Our toy dog opens its mouth when it barks. The lower jaw is a small hard shelf with a little wadding, and this part is the white underside of the chin.

Datum: the plane of the seam to the black mouth lining, with the chin's rear edge as zero. The seam is a U, 30 mm long and 28 mm wide, rounded at the front. At the rear the chin passes into the face, where a thin cloth joins it and lets it move 1.3 mm each way.

Above the seam plane sits the shelf, 22 mm wide. Near the rear its 3 mm web reaches 1.3 mm below the plane. Nothing hard should be felt through the cloth.

The jaw turns about 7° each way, twice a second, on a light linkage, so weight and stiffness count. We build 100,000 a year.

Light and soft point to a thin cloth: white velour, 1 mm thick, rather than a long pile that would also hide so small a chin.

The cover is a shallow dish, 4 mm deep below the seam. Its inner face lies about 3 mm down, so the web, at 1.3 mm, still has 1.7 mm of room for wadding under it. A flat piece drawn across the seam would rest on the web and show it.

The front closes in a round dome, which gives the chin its form without a dart at the place everyone looks at. The velour is shaped over a block and trimmed 5 mm outside the U. A cover that ended on the seam line itself would leave nothing to sew. The 5 mm are drawn as they lie once sewn, turned inward just under the seam plane; notches round the front, which aren't drawn, let them lie flat there. Some 18 mm stay open between them, so the 3 mm web passes freely. The mouth lining needs the same 5 mm along its edge, and that is asked of its designer.

The rear is cut straight and left open. The jaw's hard core passes through there, and the face cloth is joined round it. The cover itself need not stretch as the mouth moves, since that cloth takes up the 1.3 mm.

The part in CadQuery (millimetres):

```python
"""Chin cover. The front points to -x and z is up; the seam plane lies at z = -4, and the rear edge at x = 4."""

import math
import cadquery as cq

VELOUR = 1
CHIN_END = 4
CHIN_DOME = 13
CHIN_SEAM = -4
SEAM_ALLOWANCE = 5  # along the U, sewn to the mouth lining's own
CHIN = [(-28, -14, 14, -7, 3, 2.6, 2.2, -1), (-4, -15, 15, -8, 3, 2.6, 2.2, -1), (8, -15, 15, -8, 3, 2.6, 2.2, -1)]


def rounded(row, depth):
    """Rows that close an end with a dome."""
    s, u0, u1, v0, v1, top, bottom, mid = row
    u = (u0 + u1) / 2
    return [(s + depth * (1 - math.sqrt(1 - f * f)), u + (u0 - u) * f, u + (u1 - u) * f, mid + (v0 - mid) * f, mid + (v1 - mid) * f, 2 + (top - 2) * f, 2 + (bottom - 2) * f, mid)
            for f in (0.12, 0.25, 0.4, 0.55, 0.7, 0.8, 0.9, 0.96, 0.99, 1)]


def even(rows, count=36):
    """Rows at even steps, on curves that pass through the given ones and never overshoot them."""
    steps = [math.hypot(b[0] - a[0], max(abs(v - u) for u, v in zip(a[1:5], b[1:5]))) for a, b in zip(rows, rows[1:])]
    rates = [[(v - u) / h for u, v in zip(a, b)] for a, b, h in zip(rows, rows[1:], steps)]
    slopes = [rates[0], *([2 * p * q / (p + q) if p * q > 0 else 0 for p, q in zip(a, b)] for a, b in zip(rates, rates[1:])), rates[-1]]
    out = []
    for i in range(count):
        s, k = i * sum(steps) / (count - 1), 0
        while k < len(steps) - 1 and s > steps[k]:
            s, k = s - steps[k], k + 1
        t, h = s / steps[k], steps[k]
        out.append([(1 + 2 * t) * (1 - t) ** 2 * a + t * (1 - t) ** 2 * h * p + t * t * (3 - 2 * t) * b + t * t * (t - 1) * h * q
                    for a, b, p, q in zip(rows[k], rows[k + 1], slopes[k], slopes[k + 1])])
    return out


def section(row, count=32):
    """Points round one row, a superellipse."""
    s, u0, u1, v0, v1, top, bottom, mid = row
    points = []
    for k in range(count):
        c, r = math.cos(math.tau * k / count), math.sin(math.tau * k / count)
        n, high = (top, v1 - mid) if r > 0 else (bottom, mid - v0)
        full = (abs(c) ** n + abs(r) ** n) ** (-1 / n)
        points.append(cq.Vector(s, (u0 + u1) / 2 + (u1 - u0) / 2 * full * c, mid + high * full * r))
    return points


def pushed(rings, height):
    """The rings with each point moved outward by height."""
    out = []
    for i, ring in enumerate(rings):
        behind, ahead = rings[max(i - 1, 0)], rings[min(i + 1, len(rings) - 1)]
        out.append([p + (ring[(k + 1) % len(ring)] - ring[k - 1]).cross(ahead[k] - behind[k]).normalized() * height for k, p in enumerate(ring)])
    return out


def lofted(rings, wall):
    """A smooth solid through rings that follow each other along x, with flat ends."""
    rings = pushed(rings, -wall)
    for i in (0, -1):
        level = sum(p.x for p in rings[i]) / len(rings[i])
        rings[i] = [cq.Vector(level, p.y, p.z) for p in rings[i]]
    wires = [cq.Wire.assembleEdges([cq.Edge.makeSpline(ring, periodic=True, parameters=list(range(len(ring) + 1)))]) for ring in rings]
    return cq.Workplane(obj=cq.Solid.makeLoft(wires))


def between(x=(-300, 300), y=(-300, 300), z=(-300, 300)):
    """The room between pairs of planes."""
    return cq.Workplane(origin=(x[0], y[0], z[0])).box(x[1] - x[0], y[1] - y[0], z[1] - z[0], centered=False)


def chin_shape(wall=0):
    """The chin, closed by a dome at the front; wall moves its skin inward."""
    rows = rounded(CHIN[0], CHIN_DOME) + CHIN[1:]
    return lofted([section(row) for row in even(rows)], wall)


def allowance_edge(chin):
    """Points along the allowance's cut edge, where it lies turned inward from the U."""
    seam = chin.intersect(between(z=(CHIN_SEAM, 300))).faces("<Z").val().outerWire()
    points = seam.positions([k / 720 for k in range(720)])
    ways = [cq.Vector(math.cos(a), math.sin(a), 0) for a in map(math.radians, range(92, 269, 8))]
    return [max(points, key=lambda p: p.dot(way)) - way * SEAM_ALLOWANCE for way in ways]


def hollow(chin, wall):
    """The chin's hollow leaves the seam allowance standing under the seam plane, and is open at the rear."""
    edge = [(p.x, p.y) for p in allowance_edge(chin)]
    rear = [(CHIN_END + 10, edge[-1][1]), (CHIN_END + 10, edge[0][1])]
    opening = cq.Workplane(origin=(0, 0, CHIN_SEAM - 2 * wall)).polyline(edge + rear).close().extrude(20)
    return chin_shape(wall).cut(between(z=(CHIN_SEAM - wall, 300)).cut(opening))


chin = chin_shape()
result = (
    chin
    .intersect(between(x=(-300, CHIN_END), z=(-300, CHIN_SEAM)))
    .cut(hollow(chin, VELOUR))
)
```
